We need a foot that catches a 48 kg indoor robot when it tips forward, and that lifts its front castors over a 10 mm door sill. Measure from the robot's centre and the floor.

- The chassis underside, 8 mm steel, is 61 mm up. You may place M5 threads in it between 130 and 195 mm ahead.
- The castors touch the floor 136 to 174 mm ahead, depending on their swivel.
- The front bumper's steel plate has its underside 39 mm up. It rests on this part from 209 mm ahead outward, slides back 12 mm, and needs 0.3 mm of play. The rail and rubber strip under its front edge hang down to 18 mm above the floor, and come back to 230 mm ahead when it is pushed home.
- Sideways there is room from 57 to 76 mm off the middle, between the bumper's sliding lugs and the swivelling castors.

Loads are 471 N from the floor when tipping, and 810 N down from the bumper when someone steps on it. It rubs on hard floors. Make 600 a year.

The part must slide on floors, carry a sliding plate and take a step, so I choose acetal: it slides well and does not mark. All its working faces lie in one side profile, so it is cut from 15 mm sheet.

The sole is 4 mm off the floor and reaches 213 mm ahead. It touches after 3 to 6° of tipping, depending on the castors. Beyond it a ramp rises 10 mm over 24 mm, to 14 mm above the floor, which rides up onto the sill. This doesn't lift the castors clear by itself: on a 10 mm sill the sole raises them by just under 6 mm, and their 50 mm wheels must roll up the last 4 to 5 mm, with a push of about 0.7 times their load. No sole that clears the floor can spare them that, so the drive must do it. The front castors then bear about 150 N, which makes the push 105 N, or 4.3 N m from each wheel motor, rated at 5. The sprung tyres still press on the floor with about 205 N, so they need a friction of 0.5: dry rubber has it, but a wet floor may not give it, and that must be tried on a real sill. The shelf lies at 38.7 mm and ends 227 mm ahead; its inner corner is rounded by 3 mm.

Two M5 screws go up through 10 mm counterbores, with their heads far above the sole. The section through the outer counterbore is the weakest: 810 N × 43 mm over about 3,150 mm³ gives 11 MPa, low for acetal.

The part in build123d (millimetres):

```python
"""Nose skid."""

from build123d import *

CLEAR = {2: 2.4, 3: 3.4, 4: 4.5, 5: 5.5, 6: 6.6, 10: 10.5}  # clearance holes
CHASSIS_Z = 61
SKID_T = 15
SKID_GAP = 4
SKID_SEAT = (132, 193)
SKID_HEEL = 215
SKID_RAMP = (24, 10)
SKID_TOE = 16
SKID_SHELF = 227
SKID_SCREW_AT, SKID_GRIP, SKID_BORE = (162, 184), 13, 10
BUMPER_TOP = 43
BUMPER_T = 4
SLIDE_PLAY = 0.3
SLIDE_Z = BUMPER_TOP - BUMPER_T - SLIDE_PLAY
SKID_SCREW_Z = CHASSIS_Z - SKID_GRIP
UP, DOWN = (Align.CENTER, Align.CENTER, Align.MIN), (Align.CENTER, Align.CENTER, Align.MAX)


def skid_blank(*outer):
    """Seen from the side, x outward and y up: the seat, the inner ramp and the sole, then the outer end."""
    (inner, end), (run, rise) = SKID_SEAT, SKID_RAMP
    with BuildSketch() as blank:
        Polygon((end, CHASSIS_Z), (inner, CHASSIS_Z), (inner, SKID_GAP + rise), (inner + run, SKID_GAP), (SKID_HEEL, SKID_GAP), *outer, align=None)
        fillet(blank.vertices().group_by(Axis.Y)[0], 10)
        fillet(blank.vertices().filter_by_position(Axis.X, end - 1, end + 1).sort_by(Axis.Y)[0], 3)
    return blank.sketch


def nose_skid_blank():
    """Its toe runs on under the bumper, whose carrier lies on its shelf."""
    tip = SKID_HEEL + SKID_RAMP[0]
    return skid_blank((tip, SKID_GAP + SKID_RAMP[1]), (tip, SKID_TOE), (SKID_SHELF, SKID_TOE), (SKID_SHELF, SLIDE_Z), (SKID_SEAT[1], SLIDE_Z))


blank = nose_skid_blank()

with BuildPart() as piece:
    extrude(blank, amount=SKID_T, dir=(0, 0, 1))
    with Locations(*[Pos(x, SKID_SCREW_Z, SKID_T / 2) * Rot(90, 0, 0) for x in SKID_SCREW_AT]):
        Cylinder(SKID_BORE / 2, SKID_SCREW_Z, align=UP, mode=Mode.SUBTRACT)
        Cylinder(CLEAR[5] / 2, SKID_GRIP, align=DOWN, mode=Mode.SUBTRACT)

result = piece.part
```
